A robot reducer's rotating carrier is split, and this is its rear half. Depths run back from the joint face.

- It joins two posts of the front half, which fill radii 20 to 42 mm on the ±X sides and stay 23 mm clear of the crank axes.
- Crank axes lie at (0, ±27.5). Each has a bearing cup of 26 mm with its outer face at depth 13, then a spacer of 0.6 to 1.4 mm. Both push backwards with about 2.5 kN.
- A main bearing of 90 mm bore and 13 mm width starts at the joint face, followed by a 1.5 mm spacer that must be backed up.
- A shaft of up to 24 mm passes through the centre.
- Emergency stop: 417 N m of torque and 11 kN of radial force, together.
- It must come off for new bearings and go back in the same alignment.
- Depth available: 30 mm. Low mass is welcome. Yearly need: 10,000.

Removal calls for screws, and exact return calls for something without play. Four M8 screws clamp the plate, and two taper pins locate it at 35 and -34 mm from the centre. The uneven spacing stops it going on half a turn out.

Torque puts 417/0.069 = 6.0 kN on each pin, and the radial force adds up to 5.5 kN. Over about 53 mm² that is some 217 MPa in shear, with no help from friction.

The bearing seat is 14.5 mm long, for bearing and spacer, and ends at a 103 mm shoulder. Two notches there admit a puller. The middle is 18.7 mm thick: the circlip groove behind each cup keeps 3.5 mm of steel, and the 8.5 mm counterbores leave 10.2 mm under the screw heads. A dish 86 mm wide and 5 mm deep takes out about 0.14 kg.

The plate is forged from C45, turned and milled. Seat and crank bores are finish-ground with the front half pinned on.

The part in build123d (millimetres):

```python
"""Rear plate.

The joint face is on z = 0 and the plate runs back towards -Z. LAND_DEPTH, LAND_END, MIDDLE, REAR_CLIP and REAR_GROOVE
are depths from the output face, the front of the front half; the joint face lies at LAND_END, 41.3 behind it.
"""

import math
from build123d import *

EDGE = 0.5  # chamfer on turned edges and lead-ins
SMALL_EDGE = 0.3
DRILL_POINT = 118
DISC_W = 8
DISC_PLAY = 0.1  # beside and between the discs
CAGE_RIM = 0.5
CRANK_RADIUS = 27.5
MAIN_BORE = 90
MAIN_W = 13
TAPER_D = 26
TAPER_W = 11.5
BORE_CLIP_T, BORE_GROOVE_D, BORE_GROOVE_W = 1.2, 27.2, 1.3  # DIN 472, 26
DOWEL_D = 8
DOWEL_TAPER = 1 / 50
DOWEL_REACH = 11
DOWEL_PRESS = 0.015
MAIN_PRESS = 0.02
HEAD_D = 103
HEAD_T = 12
NOTCH_RADIUS, NOTCH_D, NOTCH_DEPTH = 52, 12, 2  # two in each half's shoulder, for a puller's claws behind the main bearing
RELIEF_D = 25
SCREWS = [(x, y) for x in (31, -31) for y in (12.5, -12.5)]
DOWELS = [(35, 0), (-34, 0)]  # uneven, so that the rear plate pins on only as it was ground
CRANKS = [(0, CRANK_RADIUS), (0, -CRANK_RADIUS)]
LENGTH = 65
DISH_D, DISH_DEPTH = 86, 5
SCREW_HOLE, SCREW_SINK_D, SCREW_SINK = 9, 14, 8.5
MAIN_SPACER_GAP = 1.5
CRANK_SPACER_T = 1
CRANK_PRELOAD = 0.02  # by which the tapered bearings' stack is longer than the room between the outer flanks of its circlip grooves
WASHER_T = 1
LAND_DEPTH = HEAD_T + MAIN_W
LAND_W = 2 * DISC_W + 3 * DISC_PLAY
LAND_END = LAND_DEPTH + LAND_W
MIDDLE = LAND_DEPTH + LAND_W / 2
ECCENTRIC_W = LAND_W / 2 + CAGE_RIM
CUP_REACH = ECCENTRIC_W + WASHER_T + TAPER_W  # from the middle to the back of each cup
REAR_CLIP = MIDDLE + CUP_REACH + CRANK_SPACER_T - CRANK_PRELOAD
REAR_GROOVE = REAR_CLIP + BORE_CLIP_T - BORE_GROOVE_W
PLATE_T = LENGTH - LAND_END
PLATE_WEB = PLATE_T - DISH_DEPTH
PLATE_SEAT_L = MAIN_W + MAIN_SPACER_GAP
SEAT_D = MAIN_BORE + MAIN_PRESS
BELOW = (Align.CENTER, Align.CENTER, Align.MAX)


def chamfered(corners):
    """The (radius, z) points of a closed outline of (diameter, depth[, chamfer]) corners."""
    spots = [Vector(corner[0] / 2, -corner[1]) for corner in corners]
    points = []
    for k, corner in enumerate(corners):
        if len(corner) == 2:
            points.append(spots[k])
        else:
            points += [spots[k] + (other - spots[k]).normalized() * corner[2] for other in (spots[k - 1], spots[(k + 1) % len(spots)])]
    return [(point.X, point.Y) for point in points]


def half_section(corners):
    with BuildSketch(Plane.XZ, mode=Mode.PRIVATE) as section:
        Polygon(*chamfered(corners), align=None)
    return section.sketch


def through_hole(d, length, mouth=SMALL_EDGE):
    """A hole that is chamfered at both ends."""
    with BuildPart(mode=Mode.PRIVATE) as hole:
        revolve(half_section([(0, 0), (d + 2 * mouth, 0), (d, mouth), (d, length - mouth), (d + 2 * mouth, length), (0, length)]), Axis.Z)
    return hole.part


def dowel_bore(depth):
    """The diameter of a taper pin's hole at this depth from the output face; the taper runs on through both halves."""
    return DOWEL_D - DOWEL_PRESS + (depth - LAND_END + DOWEL_REACH) * DOWEL_TAPER


def taper_hole(start, end, blind):
    """A taper pin's hole from one depth to another, with its mouth on z = 0."""
    first, last, length = dowel_bore(start), dowel_bore(end), abs(end - start)
    point = last / 2 / math.tan(math.radians(DRILL_POINT / 2))
    foot = [(last, length), (0, length + point)] if blind else [(last, length - SMALL_EDGE), (last + 2 * SMALL_EDGE, length), (0, length)]
    with BuildPart(mode=Mode.PRIVATE) as hole:
        revolve(half_section([(0, 0), (first + 2 * SMALL_EDGE, 0), (first, SMALL_EDGE), *foot]), Axis.Z)
    return hole.part


PLATE_OUTLINE = [
    (RELIEF_D, 0, SMALL_EDGE),
    (SEAT_D, 0, EDGE),
    (SEAT_D, PLATE_SEAT_L),
    (HEAD_D, PLATE_SEAT_L, SMALL_EDGE),
    (HEAD_D, PLATE_T, EDGE),
    (DISH_D, PLATE_T, EDGE),
    (DISH_D, PLATE_WEB),
    (RELIEF_D, PLATE_WEB, EDGE),
]


def ring(outer, inner, length, at=0.0):
    """A plain ring whose front lies at the depth given."""
    with BuildPart(mode=Mode.PRIVATE) as plain:
        with BuildSketch(Plane.XY.offset(-at)):
            Circle(outer / 2)
            Circle(inner / 2, mode=Mode.SUBTRACT)
        extrude(amount=-length)
    return plain.part


crank_bore, dowel_hole = through_hole(TAPER_D, PLATE_WEB), taper_hole(LAND_END, LAND_END + PLATE_WEB, blind=False)
clip_groove = ring(BORE_GROOVE_D, TAPER_D - 1, BORE_GROOVE_W, REAR_GROOVE - LAND_END)
with BuildPart() as plate:
    revolve(half_section(PLATE_OUTLINE), Axis.Z)
    with Locations(*CRANKS):
        add(crank_bore, mode=Mode.SUBTRACT)
        add(clip_groove, mode=Mode.SUBTRACT)
    with Locations(*DOWELS):
        add(dowel_hole, mode=Mode.SUBTRACT)
    with Locations((0, 0, -PLATE_SEAT_L)), PolarLocations(NOTCH_RADIUS, 2):
        Cylinder(NOTCH_D / 2, NOTCH_DEPTH, align=BELOW, mode=Mode.SUBTRACT)
    with Locations(Location((0, 0, -PLATE_WEB), (180, 0, 0))), Locations(*SCREWS):
        CounterBoreHole(SCREW_HOLE / 2, SCREW_SINK_D / 2, SCREW_SINK)

result = plate.part
```
